A belt and a handwheel turn at 771 rpm on the outside of a loom's left frame. Design the wrap-round part of their guard; a flat end panel with the fixing screws is welded into its outer end, 295 out from the frame's face. Measure y from the frame's front and z from the floor. The handwheel is 220 in diameter about (400, 560). At its highest the belt runs at radius 53 about (704, 788). Two cast covers stand up to 18 out from the frame here: one ends at y = 279, the other begins at y = 284. A plate lies overhead at z = 860, and cables hang from y = 815 back. The walls must reach at least 200 below the lowest moving rim. One fitter lifts it off for service.

The front wall decides the layout, because it has to pass between two castings 5 apart. A sheet of 2 at y = 280 to 282 does, with 1 on one side and 2 on the other. It also clears the handwheel's rim by 8.

So I use one strip of 2 DC01, laser-cut, bent to an upside-down U and powder-coated after the end panel is welded in. With no wall on the frame's side it is light and slides straight off outward.

The top's outer face is at 858, 2 under the plate and 15 above the belt inside. The rear wall stands at y = 800, 15 ahead of the cables. The front corner is bent tight, at 4; the rear one is rolled to 20.

Both walls end at z = 230. The handwheel's rim is lowest at 450, so they hang 220 below it. The inner edge stops 2 short of the frame, so the coat does not rub.

CAD program (OpenSCAD, mm):

```openscad
// Left guard. x = 0 on the frame's inner face, 120 behind its outer face, and
// outward is -x; y runs from the frame's front and z from the floor.

$fn = 96;

INNER = 1150;
FRAME_T = 120;
FRAME_H = 860;
SHEET = 2;
COVER_OUT = 1565;
DESK_BACK = 235;
GUARD_BACK = 800;

GUARD_FRONT = DESK_BACK + 45;
GUARD_TOP = FRAME_H - 2;
GUARD_BOTTOM = 230;
FRONT_R = 4;
BACK_R = 20;
eps = 0.1;

// The area under the bent sheet, inset from its outer skin.
module arch(inset, bottom) {
    hull() {
        translate([GUARD_FRONT + FRONT_R, GUARD_TOP - FRONT_R])
            circle(r = FRONT_R - inset);
        translate([GUARD_BACK - BACK_R, GUARD_TOP - BACK_R])
            circle(r = BACK_R - inset);
        translate([GUARD_FRONT + inset, bottom])
            square([GUARD_BACK - GUARD_FRONT - 2 * inset, 1]);
    }
}

translate([INNER - COVER_OUT, 0, 0])
    rotate([90, 0, 90])
        linear_extrude(height = COVER_OUT - INNER - FRAME_T - 2)
            difference() {
                arch(0, GUARD_BOTTOM);
                arch(SHEET, GUARD_BOTTOM - eps);
            }
```
